- A tabletop pad that a trainee presses with two fingers, one place for "open" and one for "close".
- It carries two force-sensing films, 0.4 mm thick. Each has a round head 14.5 mm across and a tail 6.5 mm wide that ends 27 mm from the head's centre. Two solder tabs at the tail's end point down, 5.6 mm long. Together they fill 4.4 mm across the tail and 1.6 mm along it, beginning 0.4 mm short of its end.
- Each film has its own lead, 1.8 mm in diameter, which leaves from the edge that the tails point to. A cable tie on each lead, inside the pad, takes a pull.
- A finger presses with perhaps 20 N, and must not touch both heads at once.
- The film must feel the finger and not the pad's surface round it.
- Dry indoor use; 150 a year.

The pad is a shallow box, open below, so that the solder joints and leads lie hidden inside. At 150 a year I print it in PA12 and need no tool.

It measures 64 × 48 × 7 mm, with 3 mm walls and a 2.5 mm top. The heads sit 35.6 mm apart, which leaves 21 mm between their rims, more than a fingertip. Each film lies in a recess of its own outline with 0.2 mm to spare all round. The recess is 0.3 mm deep, so the 0.4 mm film stands 0.1 mm proud and takes the press first.

A slot of 5.4 × 2.4 mm at each tail's end lets the tabs down through the top. The leads leave through 2.4 mm holes in the wall that the tails point to, which the cable ties can't pass. The corners are rounded to 11 mm and the top edge to 1 mm, as hands rest on it.

The model, in build123d:

```python
"""Sensor pad."""

import math
from build123d import *

ADD = Mode.ADD
CUT = Mode.SUBTRACT
Y = Vector(0, 1, 0)
Z = Vector(0, 0, 1)
LEAD_IN = 0.3
PAD_SIZE = (64, 48)
PAD_R = 11
PAD_T = 7
PAD_WALL_T, PAD_LEAD_D, PAD_LEAD_Z = 3, 1.8, 2.4
SENSOR_D, SENSOR_X, SENSOR_Y, SENSOR_TAIL, SENSOR_T, PAD_LEAD_X = 14.5, 17.8, 10.7, (6.5, 27), 0.4, 9


def along(at, way):
    """A place at `at` whose z points along `way`."""
    return Plane(Vector(at), z_dir=Vector(way)).location


def turned(profile):
    """The solid that an outline of (radius, z) gives about z."""
    return Solid.revolve(Face(Wire.make_polygon([(r, 0, z) for r, z in profile])), 360, Axis.Z)


def hole(at, way, d, depth, mouth=0, point=False):
    """A hole from `at` along `way`; mouth: the width of its 45 degree lead-in; point: it ends in a drill's cone."""
    r = d / 2
    rim = [(r + mouth, 0), (r, mouth)] if mouth else [(r, 0)]
    add(along(at, way) * turned([(0, 0), *rim, (r, depth), (0, depth + 0.6 * r * point)]), mode=CUT)


def slab(xs, ys, zs, mode=ADD):
    """A box between these bounds."""
    add(Solid.make_box(*(abs(b - a) for a, b in (xs, ys, zs)), Plane((min(xs), min(ys), min(zs)))), mode=mode)


def hull(discs):
    """The face round discs (x, y, radius), listed anticlockwise; a radius of 0 is a corner."""
    ends = []
    for (x0, y0, r0), (x1, y1, r1) in zip(discs, discs[1:] + discs[:1]):
        out = math.atan2(y1 - y0, x1 - x0) - math.acos((r0 - r1) / math.hypot(x1 - x0, y1 - y0))
        ends.append(out)
    on = lambda disc, a: Vector(disc[0] + disc[2] * math.cos(a), disc[1] + disc[2] * math.sin(a))
    edges = []
    for k, disc in enumerate(discs):
        a, b = ends[k - 1], ends[k]
        if disc[2]:
            edges.append(Edge.make_three_point_arc(on(disc, a), on(disc, a + (b - a) % math.tau / 2), on(disc, b)))
        edges.append(Edge.make_line(on(disc, b), on(discs[(k + 1) % len(discs)], b)))
    return Face(Wire(edges))


def panel(width, height, r):
    """A rectangle with round corners."""
    x, y = width / 2 - r, height / 2 - r
    return hull([(x, -y, r), (x, y, r), (-x, y, r), (-x, -y, r)])


def prism(face, z0, z1, mode=ADD):
    extrude(Pos(0, 0, z0) * face, z1 - z0, dir=Z, mode=mode)


def sensor_outline(grow=0):
    with BuildSketch() as outline:
        Circle(SENSOR_D / 2 + grow)
        Rectangle(SENSOR_TAIL[0] + 2 * grow, SENSOR_TAIL[1] + grow, align=(Align.CENTER, Align.MAX))
    return outline.face()


edge, tail = -PAD_SIZE[1] / 2, SENSOR_Y - SENSOR_TAIL[1]
with BuildPart() as part:
    with BuildSketch():
        RectangleRounded(*PAD_SIZE, PAD_R)
    extrude(amount=PAD_T)
    fillet(part.edges().group_by(Axis.Z)[-1], 1)
    prism(panel(*(size - 2 * PAD_WALL_T for size in PAD_SIZE), PAD_R - PAD_WALL_T), 0, PAD_T - 2.5, CUT)
    for side in (-1, 1):
        prism(Pos(side * SENSOR_X, SENSOR_Y) * sensor_outline(0.2), PAD_T - SENSOR_T + 0.1, PAD_T, CUT)
        slab((side * SENSOR_X - 2.7, side * SENSOR_X + 2.7), (tail, tail + 2.4), (0, PAD_T), CUT)  # the solder tabs go down here
        hole((side * PAD_LEAD_X, edge, PAD_LEAD_Z), Y, PAD_LEAD_D + 0.6, PAD_WALL_T, LEAD_IN)

result = part.part
```
